An idler gear in a robot's wrist needs an axle that stands on the inside of an aluminium side cover.

Datum: the cover's inner face, measured into the wrist. The cover is 13 thick with a Ø10 H7 through bore. The gear lies from 5 to 17 and runs on two ball bearings, 12 × 21 × 5, whose inner rings are 14.9 across, at 5 to 10 and 12 to 17.

An M4 screw with a 13 mm end washer keeps them on; it must not squeeze the balls. On the stud's axis, other parts begin at 26.

The gears on either side push the idler the same way, with 200 N together at peak, and there is no axial thrust. It turns at up to 2800 rpm in grease. The outside of the cover should stay smooth. 200 a year.

The push of 200 N acts at the gear's middle, 11 from the cover. On the Ø10 shank that is 200 × 11 / 98 mm³ = 22 MPa, so the given bore is strong enough with 42CrMo4.

The shank is pressed in with 0.04 of interference over 12.5. It ends 0.5 inside the outer face, so nothing stands proud, and the outside shows no nut.

A collar of Ø14.8 bears on the cover and spaces the gear 5 away from it. It is just smaller than the bearing's inner ring, so it touches nothing that turns.

The Ø12 journal is 12.1 long, 0.1 more than the gear. The end washer therefore seats on the stud, and the screw can be tightened fully without loading the balls. The M4 thread is 10 deep.

It is a plain stepped pin, turned from bar and tapped. Its journal is then ground to k5 for the bearings.

The part in FreeCAD (millimetres):

```python
"""Idler stud. Z runs along it from the wrist's middle plane out through the cover, whose inner face is at Z = 88; the brief measures from that face the other way."""

import math
import FreeCAD as App
import Part
from FreeCAD import Vector

TIGHT = 0.01  # interference of a bearing's rings (k5, M6) and of a key in its seat (P9)
LEAD = 0.5  # lead-in chamfer
PITCH = {4: 0.7, 5: 0.8, 6: 1, 8: 1.25, 10: 1.5, 12: 1.75, 16: 2}
TAP_DRILL = {4: 3.3, 5: 4.2, 6: 5, 8: 6.8, 10: 8.5, 12: 10.2, 16: 14}
DRILL_POINT = 140


def chamfered(points):
    """The corners of a turned profile (r, z); a third figure chamfers that corner."""
    corners = []
    for before, p, after in zip(points[-1:] + points[:-1], points, points[1:] + points[:1]):
        for q in (before, after) if len(p) > 2 else ():
            share = p[2] / math.dist(p[:2], q[:2])
            corners.append((p[0] + (q[0] - p[0]) * share, p[1] + (q[1] - p[1]) * share))
        if len(p) == 2:
            corners.append(p)
    return corners


def turn(points):
    """Revolves a profile (r, z) about Z. Marked corners are chamfered."""
    corners = [Vector(r, 0, z) for r, z in chamfered(points)]
    section = Part.Face(Part.makePolygon(corners + corners[:1]))
    return section.revolve(Vector(0, 0, 0), Vector(0, 0, 1), 360)


def journal(d):
    """The radius of a shaft that a bearing of bore d is pressed on."""
    return (d + TIGHT) / 2


def tapped(m, depth, z):
    """The cutter of a blind tapped hole that goes up from a mouth at z."""
    r, wide, proud = TAP_DRILL[m] / 2, m / 2, 1.5
    drilled = depth + 3 * PITCH[m]
    point = r / math.tan(math.radians(DRILL_POINT / 2))
    return turn([
        (0, z - proud),
        (wide, z - proud),
        (wide, z + depth),
        (r, z + depth),
        (r, z + drilled),
        (0, z + drilled + point),
    ])


LEFT_Y = (52, 65, 88, 101)
IDLER_Z0, IDLER_Z1 = 71, 83
SHORT = 0.5  # the shank ends so far inside the cover's outer face
R12 = journal(12)
STUD_D, STUD_PRESS = 10, 0.04
STUD_END = IDLER_Z0 - 0.1  # the end washer seats on the stud, and doesn't load the balls
STUD = [
    (0, STUD_END),
    (R12, STUD_END, 0.3),
    (R12, IDLER_Z1),
    (7.4, IDLER_Z1),
    (7.4, LEFT_Y[2]),
    ((STUD_D + STUD_PRESS) / 2, LEFT_Y[2]),
    ((STUD_D + STUD_PRESS) / 2, LEFT_Y[3] - SHORT, LEAD),
    (0, LEFT_Y[3] - SHORT),
]

piece = turn(STUD)
piece = piece.cut(tapped(4, 10, STUD_END))

result = piece
Part.show(result)
```
